Behind a robot's rear connector, motor power and encoder signals enter side by side, and this earthed part keeps them apart and holds the screens of the encoder cables; 400 a year. Measure from the floor, the centre plane and the inside face of the steel connector plate. The two contact inserts start 4 mm either side of the centre plane, span heights 52 to 112 and reach 8 mm in from the plate's face. The plate's cut-out ends at height 123. Above it are two M4 threads at height 132, 16 and 31 mm to the power side. The part goes in together with the plate, through an opening in the base that spans heights 31 to 141. A screen clip with one M4 screw, for a 15 mm bundle, belongs on the signal side at height 100, 64 mm in from the plate. Loads are only the cables' pull.

A wall with a foot is all this needs: 3 mm mild steel, laser-cut and bent once. Zinc plating keeps the contact to earth sound.

The wall stands on the centre plane, 91 mm high, and runs from 18 to about 74 mm behind the plate. It starts 10 mm behind the inserts, because there are only 8 mm between them and the wires need room to leave. Its lower edge is at height 48, because the inserts reach down to 52 and the wall's corners are rounded by 4 mm. A wall that ended at 68 would let power and signal wires from the inserts' lowest 16 mm meet beneath it.

The link to the plate is a strip 14 mm wide at the wall's top edge, from height 125 to 139. There it passes above inserts and cut-out. It bends 90 degrees to the power side and lies flat on the plate under two M4 screws, which also make the earth contact.

At 3 mm the wall takes about four turns of an M4 thread, so the screen clip screws straight into it without a nut.

The model, in FreeCAD:

```python
"""Screen plate. An earthed wall between the power and signal inserts, which carries the clamp for the encoder cables' screens.

x runs from the robot's upright axis toward the connector plate, whose inside face is at x = 241.85; the power side is -y, and the floor is z = 0.
"""

import math
import FreeCAD as App
import Part
from FreeCAD import Vector

X, Y, Z = Vector(1, 0, 0), Vector(0, 1, 0), Vector(0, 0, 1)

GASKET_SET = 0.85
CLEARANCE = {3: 3.4, 4: 4.5, 5: 5.5, 6: 6.6, 8: 9, 10: 11, 12: 13.5}
TUNNEL_END = 241
PLATE_IN = TUNNEL_END + GASKET_SET
SCREEN_THICK, SCREEN_END, SCREEN_BOTTOM, SCREEN_TOP, SCREEN_FOOT, SCREEN_FOOT_WIDTH = 3, 168, 48, 139, -38, 14
SCREEN_SCREWS, SCREEN_CLIP_AT = [(y, SCREEN_TOP - SCREEN_FOOT_WIDTH / 2) for y in (-16, -31)], (178, 100)


def outline(*corners):
    """A polygon; a third number rounds that corner."""
    edges, ends = [], []
    for before, corner, after in zip(corners[-1:] + corners[:-1], corners, corners[1:] + corners[:1]):
        p = Vector(corner[0], corner[1], 0)
        a, b = ((Vector(q[0], q[1], 0) - p).normalize() for q in (before, after))
        r, half = corner[2] if len(corner) > 2 else 0, a.getAngle(b) / 2
        middle = p + (a + b).normalize() * (r / math.sin(half) - r)
        ends.append((p + a * (r / math.tan(half)), middle, p + b * (r / math.tan(half))))
    for a, b in zip(ends, ends[1:] + ends[:1]):
        if (a[2] - a[0]).Length > 1e-6:
            edges.append(Part.Arc(*a).toShape())
        edges.append(Part.LineSegment(a[2], b[0]).toShape())
    return Part.Face(Part.Wire(edges))


def screen_wall():
    return outline((SCREEN_END, SCREEN_BOTTOM, 4), (PLATE_IN - 18, SCREEN_BOTTOM, 4), (PLATE_IN - 18, SCREEN_TOP), (SCREEN_END, SCREEN_TOP, 4))


t = SCREEN_THICK
wall = screen_wall()
wall.Placement = App.Placement(Vector(0, -t / 2, 0), App.Rotation(X, 90))
wall = wall.extrude(Y * t)

foot = outline((PLATE_IN - 20, t / 2), (PLATE_IN, t / 2, 2 * t), (PLATE_IN, SCREEN_FOOT), (PLATE_IN - t, SCREEN_FOOT), (PLATE_IN - t, -t / 2, t), (PLATE_IN - 20, -t / 2))
foot.translate(Vector(0, 0, SCREEN_TOP - SCREEN_FOOT_WIDTH))
foot = foot.extrude(Z * SCREEN_FOOT_WIDTH)

part = wall.fuse(foot).removeSplitter()

holes = [Part.makeCylinder(CLEARANCE[4] / 2, t + 2, Vector(PLATE_IN - t - 1, y, z), X) for y, z in SCREEN_SCREWS]
# screen clamp, M4 tapped through the wall
holes.append(Part.makeCylinder(4 / 2, t + 2, Vector(SCREEN_CLIP_AT[0], -t / 2 - 1, SCREEN_CLIP_AT[1]), Y))

result = part.cut(holes).removeSplitter()
Part.show(result)
```
